- 500 a year, one for each laser engraver.
- Holds the emergency stop button outside the front left corner, facing outward.
- Datum: the side rail's outer face, and the bench. The rail spans 35 to 75 mm above the bench. It has M5 nut slots at 45 and 65 mm; the lower one is taken by the button's lead.
- The button has a 16 mm neck, a 20 mm collar, a 30 mm head and a ring nut. Behind the panel's front face its contacts are 20 mm square and reach 34 mm back with their tabs.
- Along the rail there are 18 mm from the button's axis to the rail's front end and 46 mm to the moving beam's nearest point.
- Load: a 100 N slap, inward.
- It should be easy to spot.

The contacts are deeper than any sensible standoff, so they go under the rail. With the button's axis 24 mm above the bench, the 20 mm contact body ends at 34 mm, just below the rail, and the panel's face need stand only 20 mm out.

That gives a stepped strip: a foot on the rail, a web outward and a panel down to 8 mm above the bench. It is cut by laser from 3 mm DC01 steel, 34 mm wide, bent twice and powder coated yellow. The foot uses the upper slot, with two 5.5 mm holes 18 mm apart, and leaves the lower one to the lead. The button's hole is 16.2 mm.

A 100 N slap acts 31 mm below the line where the bend ends and the foot's flat begins: 3.1 N m on a section of 34 x 3² / 6 = 51 mm³, or 61 MPa, well below the steel's yield. The foot presses on the rail at that line, 10 mm below the screws, so each screw takes about 155 N.

The model, in build123d:

```python
"""Stop bracket."""

import math
from build123d import *

RAIL_W = 20
RAIL_H = 40
RAIL_TOP = 75
RAIL_Z = RAIL_TOP - RAIL_H / 2
CORE = RAIL_W / 2  # the side slots lie this far above and below the rail's middle
CLEAR = {2.5: 2.9, 3: 3.4, 4: 4.5, 5: 5.5}
PLATE_R = 4
HOLDER_T = 3
MUSHROOM_Z = 24
SWITCH_HOLE = 16.2
STAY_W, STAY_OUT, STAY_LOW, STAY_WEB, STAY_TOP, STAY_PITCH = 34, 20, 8, 49, 72.5, 18  # the bracket's width, standoff, lower end, web's underside, upper end and screw pitch
DOWN = (Align.CENTER, Align.CENTER, Align.MAX)
BOTH = (-1, 1)


def bore(d, deep):
    Cylinder(d / 2, deep, align=DOWN, mode=Mode.SUBTRACT)


def outline(points):
    """A polygon from corners (x, y) or (x, y, radius)."""
    with BuildSketch(mode=Mode.PRIVATE) as sketch:
        turn = sum(a[0] * b[1] - a[1] * b[0] for a, b in zip(points, points[1:] + points[:1]))
        Polygon(*[p[:2] for p in (points if turn > 0 else points[::-1])], align=None)
        for r in sorted({p[2] for p in points if len(p) > 2}):
            fillet([v for v in sketch.vertices() if any(p[2:] == (r,) and math.dist(p[:2], (v.X, v.Y)) < 1e-6 for p in points)], r)
    return sketch.sketch


STAY_SCREWS = [(RAIL_Z + CORE, s * STAY_PITCH / 2) for s in BOTH]

t, out, web = HOLDER_T, STAY_OUT, STAY_WEB
with BuildPart() as bracket:  # x runs up from the table, z out from the rail's side
    with BuildSketch(Plane.XZ):
        add(outline([(STAY_TOP, 0), (STAY_TOP, t), (web + t, t, t), (web + t, out, 2 * t), (STAY_LOW, out), (STAY_LOW, out - t), (web, out - t, t), (web, 0, 2 * t)]))
    extrude(amount=STAY_W / 2, both=True)
    ends = bracket.edges().filter_by(Axis.Z).group_by(Axis.X)
    fillet(ends[0] + ends[-1], PLATE_R)
    with Locations(*[(x, y, t) for x, y in STAY_SCREWS]):
        bore(CLEAR[5], t)
    with Locations((MUSHROOM_Z, 0, out)):
        bore(SWITCH_HOLE, t)

result = bracket.part
```
